Lower case of a table-top air controller. Datum: footprint centre, table z = 0; 2 mm feet go below.

- Top rim: 108.5 x 70 mm, corner radius 21, seated at z = 45.
- Board: 101 x 63 mm, underside z = 38.6. Four 2.2 x 9.5 mm screws at (±42, ±21) enter from below, through the board into the panel above.
- Pump motor: along x at y = -10.5, z = 19.15, in a 30 mm foam sleeve 18 mm long about x = 0. Keep vibration down.
- Two stacked valves: 13 mm wide, centred at x = -19.5, y = 20.5; axes z = 12 and 26.5.
- Air socket: 10 mm diameter, along x at y = 0, z = 19.25, mouth at x = -50.3. It takes a plug with a 9 mm grip, pushed in by hand.
- USB socket: +y side, x = 0, z = 37. Jack: -x end, y = -10, z = 36.1.
- Pump and valves breathe case air.
- 50,000 a year.

The air unit and the panel drop in from above, so the tub is one open ABS moulding with 2 mm walls and 2° of draft. Two slides make the side windows.

Four posts carry the board at z = 38.6 mm. Each is hollow from below to within 2.8 mm of its top, so a 9.5 mm screw passes post and board and still bites about 5 mm into the panel. Webs tie the posts to the corners.

Two 1.6 mm ribs cradle the motor's sleeve at a radius of 14.1 mm. They squeeze the foam by 0.9 mm, so the motor touches no hard plastic. Cheeks either side of the valves keep them upright.

The air socket sits in a rib with two webs that run to the end wall and take the push of the plug. A 9.8 mm window in a shallow outside recess lets the plug reach the socket's mouth. Five slots in the floor let the pump and valves breathe.

CAD program (build123d, mm):

```python
"""Tub."""

import math
from build123d import *

GLUE = 0.1  # play a side in glued seats
SEAT_DRAFT = 0.6
CASE_L = 108.5
CASE_W = 70
CASE_R = 21
FOOT_H = 2
WALL, TUB_DRAFT, TUB_TOP, TUB_INSET, TUB_EDGE = 2, 2, 45, 0.5, 4
FLOOR_Z = FOOT_H + WALL
BOARD_W = 63
BOARD_Z = 38.6
CASE_SCREWS = [(x, y) for x in (-42, 42) for y in (-21, 21)]
CLEAR_D = 2.5
WELL_D = 5.8
WELL_FLOOR = 2.8
RIB = 1.6
VENT_AT, VENT_SIZE, VENT_PITCH, VENTS = (-26, -7), (12, 1.5), 3.5, 5
PUMP_AT = (35.8, -10.5, 19.15)  # the back of the pump head, on the motor's axis
SLEEVE_D = 30
SQUEEZE = 0.9
CRADLE_X = (-5, 5)
SOLENOID_X = -19.5
SOLENOID_Z = (12, 26.5)
FRAME_W = 13
VALVE_CHEEK_Y = 19
VALVE_CHEEK_L = 10
SOCKET_X = -50.3
SOCKET_D = 10
SOCKET_RIB_X = 5
SOCKET_Z = sum(SOLENOID_Z) / 2
SOCKET_RIB_W = 20
PORT_RECESS, PORT_RECESS_X = (20, 12), -52.3
PLUG_D = 9
USB_AT, USB_SHELL, USB_WINDOW = (0, 28.4), (8.94, 6.8, 3.2), (13, 7)  # USB Type-C receptacle
JACK_AT = (-42.8, -10)
JACK_H = 5
JACK_HOLE = 8
CENTRE_MIN = (Align.CENTER, Align.CENTER, Align.MIN)


def arch(width, z):
    """A slot whose round end is centred at height z, open downward. The cradles for sleeve and socket use it upside down."""
    with BuildSketch() as slot:
        with BuildLine():
            Polyline((-width / 2, z), (-width / 2 - 0.3, -1), (width / 2 + 0.3, -1), (width / 2, z))
            ThreePointArc((width / 2, z), (0, z + width / 2), (-width / 2, z))
        make_face()
    return slot.sketch


def case_outline(inset, z):
    with BuildSketch(Plane.XY.offset(z)) as sketch:
        RectangleRounded(CASE_L - 2 * inset, CASE_W - 2 * inset, CASE_R - inset)
    return sketch.sketch


def tub_room():
    with BuildPart() as room:
        extrude(case_outline(TUB_INSET + WALL, TUB_TOP), FLOOR_Z - TUB_TOP, taper=TUB_DRAFT)
        fillet(room.edges().group_by(Axis.Z)[0], TUB_EDGE - WALL)
    return room.part


def screw_wells():
    with BuildPart() as wells:
        with Locations(*[(x, y, FOOT_H) for x, y in CASE_SCREWS]):
            Cone(WELL_D / 2 + 0.4, WELL_D / 2, BOARD_Z - WELL_FLOOR - FOOT_H, align=CENTRE_MIN)
    return wells.part


USB_Z, JACK_Z = BOARD_Z - USB_SHELL[2] / 2, BOARD_Z - JACK_H / 2


def usb_window():
    with BuildPart() as window:
        with BuildSketch(Plane.XZ.offset(-BOARD_W / 2)):
            with Locations((USB_AT[0], USB_Z)):
                RectangleRounded(*USB_WINDOW, 2.5)
        extrude(amount=-CASE_R)
    return window.part


def end_windows():
    with BuildPart() as windows:
        with BuildSketch(Plane.YZ.offset(SOCKET_X)):
            with Locations((0, SOCKET_Z)):
                Circle(PLUG_D / 2 + 0.4)
            with Locations((JACK_AT[1], JACK_Z)):
                Circle(JACK_HOLE / 2)
        extrude(amount=-CASE_R)
        with BuildSketch(Plane.YZ.offset(PORT_RECESS_X)):
            with Locations((0, SOCKET_Z)):
                RectangleRounded(*PORT_RECESS, 4)
        extrude(amount=SOCKET_X - PORT_RECESS_X - CASE_R)
    return windows.part


_, pump_y, pump_z = PUMP_AT
seat, floor = SLEEVE_D / 2 - SQUEEZE, Plane.XY.offset(FLOOR_Z)
with BuildPart() as tub:
    extrude(case_outline(TUB_INSET, TUB_TOP), FOOT_H - TUB_TOP, taper=TUB_DRAFT)
    fillet(tub.edges().group_by(Axis.Z)[0], TUB_EDGE)
    add(tub_room(), mode=Mode.SUBTRACT)
    with Locations(*[(x, y, FLOOR_Z) for x, y in CASE_SCREWS]):  # posts under the board
        Cone(WELL_D / 2 + 1.7, WELL_D / 2 + 1.3, BOARD_Z - FLOOR_Z, align=CENTRE_MIN)
    with BuildSketch(floor):  # a web from each post to its corner
        for x, y in CASE_SCREWS:
            with Locations(Pos(x, y) * Rot(0, 0, math.degrees(math.atan2(y, math.copysign(y, x))))):
                Rectangle(CASE_R / 2, RIB + 0.6, align=(Align.MIN, Align.CENTER))
    webs = extrude(amount=BOARD_Z - 1 - FLOOR_Z, taper=SEAT_DRAFT, mode=Mode.PRIVATE)
    add(webs & tub_room())
    with Locations(*[(x, y, FLOOR_Z) for x, y in CASE_SCREWS]):
        Cylinder(CLEAR_D / 2, BOARD_Z - FLOOR_Z, align=CENTRE_MIN, mode=Mode.SUBTRACT)
    add(screw_wells(), mode=Mode.SUBTRACT)
    with BuildSketch(floor):  # cradles for the motor and the air socket
        with Locations(*[(x, pump_y) for x in CRADLE_X]):
            Rectangle(RIB, 2 * seat + 4)
        with Locations((SOCKET_X + SOCKET_RIB_X + RIB / 2, 0)):  # its two webs take the plug's push into the end wall
            Rectangle(CASE_R / 2, SOCKET_RIB_W, align=(Align.MAX, Align.CENTER))
        with Locations((SOCKET_X + SOCKET_RIB_X - RIB / 2, 0)):
            Rectangle(CASE_R / 2, SOCKET_RIB_W - 2 * RIB, align=(Align.MAX, Align.CENTER), mode=Mode.SUBTRACT)
    cradles = extrude(amount=pump_z + 4 - FLOOR_Z, taper=SEAT_DRAFT, mode=Mode.PRIVATE)
    add(cradles & tub_room())
    for x, y, z, d in [*[(x, pump_y, pump_z, 2 * seat) for x in CRADLE_X], (SOCKET_X + SOCKET_RIB_X, 0, SOCKET_Z, SOCKET_D + 2 * GLUE)]:
        extrude(Plane.YZ.offset(x) * Pos(y, z + 5) * Rot(0, 0, 180) * arch(d, 5), RIB, both=True, mode=Mode.SUBTRACT)
    with BuildSketch(floor):  # cheeks for the solenoid valves
        with Locations(*[(SOLENOID_X + side * (FRAME_W + RIB + 0.6) / 2, VALVE_CHEEK_Y) for side in (-1, 1)]):
            Rectangle(RIB + 0.1, VALVE_CHEEK_L)
    extrude(amount=SOLENOID_Z[1] - FLOOR_Z, taper=SEAT_DRAFT)
    with BuildSketch(floor):  # vents
        with Locations(VENT_AT):
            with GridLocations(VENT_PITCH, 0, VENTS, 1):
                SlotOverall(*VENT_SIZE, rotation=90)
    extrude(amount=-WALL, mode=Mode.SUBTRACT)
    add(usb_window(), mode=Mode.SUBTRACT)
    add(end_windows(), mode=Mode.SUBTRACT)

result = tub.part
```
